Two toothed belts in a robot's wrist have fixed pulley centres, so each needs an idler that can be set and locked. Design the piece that carries the idler's bearing; the same piece must serve both belts.

Datum is the flat housing face behind the belt. An M4 thread in that face is 28.75 mm from the line between the pulley centres. The belt is 9 mm wide with its middle 12 mm above the face, and its back runs 20.25 mm from that line when straight. The bearing is 15 × 28 × 7 mm, with an inner ring 19.1 mm across, and presses on the belt's back.

Nominally the belt is pushed in by 5.5 mm; allow about 3 mm either way. The push is up to 41 N. A cover leaves 20 mm above the face, screw head included. The fitter has one hex key and little room. We need 600 a year.

Turning an off-centre post sets the tension, and its one screw then locks it. That needs no slot, slide or second screw.

The post is C45 bar, turned with a 19 mm base 8.5 mm high and a 15.01 mm seat 7 mm long. The base puts the bearing's middle 12 mm above the face, in line with the belt, and touches only the inner ring.

The 4.5 mm screw hole lies 3.5 mm off the axis. Swinging the post round the screw moves the bearing up to 3.5 mm either way, and 1.75 mm of wall remains beside the hole. The belt tries to turn it with at most 41 N × 3.5 mm = 0.14 N m, which the clamped faces hold easily by friction.

A 12 mm washer under the screw reaches over the inner ring on one side and keeps the bearing on. With a low button head the stack is 18.7 mm high, under the cover's 20.

A plain post would have nothing to turn it by: the bearing hides its base, and the fitter would have to hold up to 41 N against the belt by hand while locking the screw. So its top end has a blind hole 3 mm wide and 5 mm deep, 5 mm off the axis on the side away from the screw. That hole leaves 1 mm of wall inside the bearing, clears the washer by 1 mm and takes the screw's own 2.5 mm key, which stands 8.5 mm from the screw. With only that one key, the fitter first nips the screw until friction just holds the post against the belt, then turns the post with the key in the hole, clockwise so that the screw can't slacken, and last moves the key back to the screw and locks it. Turning against belt and friction, 0.14 N m each, takes about 33 N at the hole.

The part in FreeCAD (millimetres):

```python
"""Idler eccentric. Its axis is z, and it stands on the housing face at z = 50."""

import FreeCAD as App
import Part
from FreeCAD import Vector

CLEAR = {3: 3.4, 4: 4.5, 5: 5.5, 6: 6.6, 8: 9, 10: 11, 12: 13.5, 16: 18}
EDGE = 0.5
RING_FIT = 0.01
PULLEY_MID = 8
B6902 = (15, 28, 7)
SIDE_Y = 50
CARTRIDGE_TOP = 54
IDLER_THROW = 3.5
IDLER_Y = CARTRIDGE_TOP + PULLEY_MID - B6902[2] / 2
TOP = IDLER_Y + B6902[2]
FLANGE_R = 19 / 2
SEAT_R = (B6902[0] + RING_FIT) / 2
ECCENTRIC = [
    (0, SIDE_Y),
    (FLANGE_R - EDGE, SIDE_Y),
    (FLANGE_R, SIDE_Y + EDGE),
    (FLANGE_R, IDLER_Y - EDGE),
    (FLANGE_R - EDGE, IDLER_Y),
    (SEAT_R, IDLER_Y),
    (SEAT_R, TOP - EDGE),
    (SEAT_R - EDGE, TOP),
    (0, TOP),
]
KEY_D = 3
KEY_DEPTH = 5


def turn(section):
    """Revolves a section about z."""
    points = [Vector(r, 0, z) for r, z in section]
    face = Part.Face(Part.makePolygon(points + points[:1]))
    return face.revolve(Vector(0, 0, 0), Vector(0, 0, 1), 360)


eccentric_hole = Part.makeCylinder(CLEAR[4] / 2, TOP - SIDE_Y, Vector(-IDLER_THROW, 0, SIDE_Y))

# the screw's own hex key turns the post by it; it ends in the drill's point
eccentric_key_hole = turn([
    (0, -KEY_DEPTH - 0.24 * KEY_D),
    (0.1 * KEY_D, -KEY_DEPTH - 0.24 * KEY_D),
    (KEY_D / 2, -KEY_DEPTH),
    (KEY_D / 2, 0),
    (0, 0),
]).translated(Vector(5, 0, TOP))

result = turn(ECCENTRIC).cut([eccentric_hole, eccentric_key_hole])
Part.show(result)
```
